This arm joins a driven wheel and a swivel castor on one side of a floor robot, and rocks so that both stay down. Datum is its pivot axis, x toward the castor, z up.

- Pivot pin: seat 40 mm across.
- Wheel reducer at x −180: spigot 110 mm, 15 high; four M8 on a ±47 square. The wheel, 60 wide, runs 20 mm outside the reducer's face.
- Castor axis at x 260, trail 30. Its steel pad, 135 long and 10 thick, has its underside at z 35 and is welded to the arm.
- Swing: 2.5° each way, ended by the floor plate (z −67) at x −285 and a steel edge (z −39) at x 126. Rubber buffers, tops at z −37, stand at x −302 and 145 and must touch first. Under the reducer the floor plate is open from x −262 to −98, and the arm may dip into it. Two more steel edges, also z −39, cross under the arm at x −52 and 52.

The wheel bears up to 4.2 kN, the castor 3.4 kN. Left and right sides together take 600 a year.

Pivot, reducer seat and castor axis lie in one upright plane, so the arm can be a single plate. The wheel's load acts 42.5 mm outside that plane and twists it: where the arm is 95 mm deep, between reducer and pivot, 4,200 x 42.5 / (0.3 x 95 x 15²) gives 28 MPa of shear, which S355 bears easily. I laser-cut it from 15 mm S355, which matches the reducer's spigot and leaves 5 mm to the wheel. Both bores are then finished in one set-up, to keep axle and pivot parallel.

The arm is about 120 mm deep at the pivot, with a 54 mm high window toward the castor. Before the pad it narrows to a neck 48 mm deep. With the castor trailing outward, 3,400 x 122.5 / 5,760 gives 72 MPa. The neck's inside corner has a 12 mm radius and lies clear of the weld. A bevel with a 2 mm root face locates the pad and lets the weld go through its full thickness.

The underside is stepped so that buffers touch before steel does. The reducer's holes are countersunk on both faces, so one piece serves left and right.

The part in build123d (millimetres):

```python
"""Rocker, drawn lying: y here is the brief's z. About its pivot: the reducer's plate at one end, the caster at the other. Countersunk on both faces, it serves left and right."""

import math
from build123d import *

GROUND, FLOOR_T = 25, 8
FLOOR_Z = GROUND + FLOOR_T
WALL_T = 6
CROSS_XS = (303, -303, -503)
RIB_XS = (533, 128, -128, -380)
OUTRIGGER, OUTRIGGER_XS = (188, 28), (RIB_XS[1], 232, CROSS_XS[0])  # the steel edges under the arm: long, high; their places from the wheel's axle
WHEEL_R = 100
ROCKER_T = 15
PIVOT_X = 180
CASTER_X = 440
SWING = 2.5
ARM_TOP, BOSS = 68, 20  # the arm's top above its pivot; how much deeper its belly is there
ARM_WINDOW = (54, 20)
ARM_WINDOW_FROM = 53
ROCKER_WINDOW = 80
NECK, NECK_LENGTH, NECK_RAMP, NECK_R = 48, 25, 22, 12  # an arm before its caster pad: deep, long, the slope up to it, its inside corner
ROOT_FACE = 2  # of the weld's bevel: the pad butts against it
CASTER_TOP = 135
PAD = (135, 105, 10)
TRUNNION_SEAT = 40
BUFFER_D, BUFFER_H, BUFFER_SQUEEZE = 20, 30, 3  # a rocker's tail meets its buffer late, so the empty robot keeps its grip at a ramp's foot
TAIL_BUFFER = PIVOT_X + 122
HEEL_BUFFER = 325 - PIVOT_X
TOE = PIVOT_X + 105
HEEL = OUTRIGGER_XS[2] + WALL_T / 2 - PIVOT_X
DROP = math.tan(math.radians(SWING))  # of an arm at its stop, for each mm from the pivot
BELLY = round(FLOOR_Z + OUTRIGGER[1] + HEEL * DROP - WHEEL_R, 1)
TOE_LOW = round(FLOOR_Z + TOE * DROP - WHEEL_R, 1)
TAIL_LOW = round(FLOOR_Z + BUFFER_H - BUFFER_SQUEEZE + TAIL_BUFFER * DROP - WHEEL_R, 1)
WHEEL_BOX = (120, 86, 100, 110, ROCKER_T, 47, 8)
CLEAR = {3: 3.4, 4: 4.5, 5: 5.5, 6: 6.6, 8: 9, 10: 11}
SUNK = 2.24  # ISO 10642: the head is so many diameters across
X, Y, Z = Vector(1, 0, 0), Vector(0, 1, 0), Vector(0, 0, 1)
UNDER = (Align.CENTER, Align.CENTER, Align.MAX)


def square_of(half):
    return [(sx * half, sy * half) for sx in (1, -1) for sy in (1, -1)]


def facing(point, way, x=None):
    """A place whose z points the given way."""
    return Location(Plane(point, x_dir=x or (Y if abs(way.X) > 0.9 else X), z_dir=way))


def up(points, z=0):
    return [Pos(x, y, z) for x, y in points]


def down(points, z=0):
    return [facing((x, y, z), -Z) for x, y in points]


def around(spot, offsets):
    return [(spot[0] + u, spot[1] + v) for u, v in offsets]


def bore(places, d, depth, lead_in=0):
    """Round holes under the places, with a chamfer at the mouth if asked."""
    with Locations(*places):
        Cylinder(d / 2, depth, align=UNDER, mode=Mode.SUBTRACT)
        if lead_in:
            Cone(d / 2, d / 2 + lead_in, lead_in, align=UNDER, mode=Mode.SUBTRACT)


def countersunk(places, m, depth):
    bore(places, CLEAR[m], depth, (SUNK * m - CLEAR[m]) / 2)


PAD_LOW = CASTER_TOP - WHEEL_R


def pad_end(reach, underside, s=1):
    """The end of an arm that reaches so far from its pivot: after the corners of its underside comes a neck, then a step takes the caster pad.
    The step is bevelled for a butt weld through the pad's whole thickness, which is dressed flush below; fillets of 7 run up it and along both sides."""
    start, over, top = reach - PAD[0] / 2, PAD_LOW + PAD[2], PAD_LOW + NECK
    root = start - NECK_LENGTH
    corners = [*underside, (root, PAD_LOW), (start - PAD[2] + ROOT_FACE, PAD_LOW), (start, over - ROOT_FACE), (start, over),
               (reach + 30, over), (reach + 30, over + 8), (start + 25, top), (root, top), (root - NECK_RAMP, ARM_TOP)]
    return [(s * u, v) for u, v in corners]


def neck_corners(sketch, reach):
    return [v for v in sketch.vertices() if math.dist((abs(v.X), v.Y), (reach - PAD[0] / 2 - NECK_LENGTH, PAD_LOW)) < 0.1]


def boss(half):
    """The belly of an arm, deepened under its pivot."""
    return [(-half, BELLY), (BOSS - half, BELLY - BOSS), (half - BOSS, BELLY - BOSS), (half, BELLY)]


def arm_windows(length, *ways):
    with Locations(*((s * (ARM_WINDOW_FROM + length / 2), (ARM_TOP + BELLY) / 2) for s in ways)):
        RectangleRounded(length, *ARM_WINDOW, mode=Mode.SUBTRACT)


REDUCER_BOLTS = around((-PIVOT_X, 0), square_of(WHEEL_BOX[5]))

half, end, arch = WHEEL_BOX[0] / 2 + 4, -TAIL_BUFFER - BUFFER_D / 2 - 3, BELLY + 6
tail = [(end, TAIL_LOW + 25), (end, TAIL_LOW), (-TOE, TAIL_LOW), (-TOE, TOE_LOW), (25 - TOE, TOE_LOW)]
plate = [(12 - PIVOT_X - half, -half), (half - PIVOT_X, -half), (half + 34 - PIVOT_X, arch)]
with BuildPart() as part:
    with BuildSketch(Plane.XY.offset(-ROCKER_T / 2)) as sketch:
        Polygon(*tail, *plate, (-42, arch), *boss(36)[1:], *pad_end(CASTER_X - PIVOT_X, [(HEEL_BUFFER + 15, BELLY)]), (-PIVOT_X - half, ARM_TOP), align=None)
        fillet([v for v in sketch.vertices() if v.X < -60 and not (v.X < 1 - TOE and v.Y < TAIL_LOW + 1)], 8)
        fillet(neck_corners(sketch, CASTER_X - PIVOT_X), NECK_R)
        arm_windows(ROCKER_WINDOW, 1)
    extrude(amount=ROCKER_T)
    bore(up([(0, 0)], ROCKER_T / 2), TRUNNION_SEAT, ROCKER_T)
    bore(up([(-PIVOT_X, 0)], ROCKER_T / 2), WHEEL_BOX[3], ROCKER_T)
    countersunk(up(REDUCER_BOLTS, ROCKER_T / 2) + down(REDUCER_BOLTS, -ROCKER_T / 2), 8, ROCKER_T)

result = part.part
```
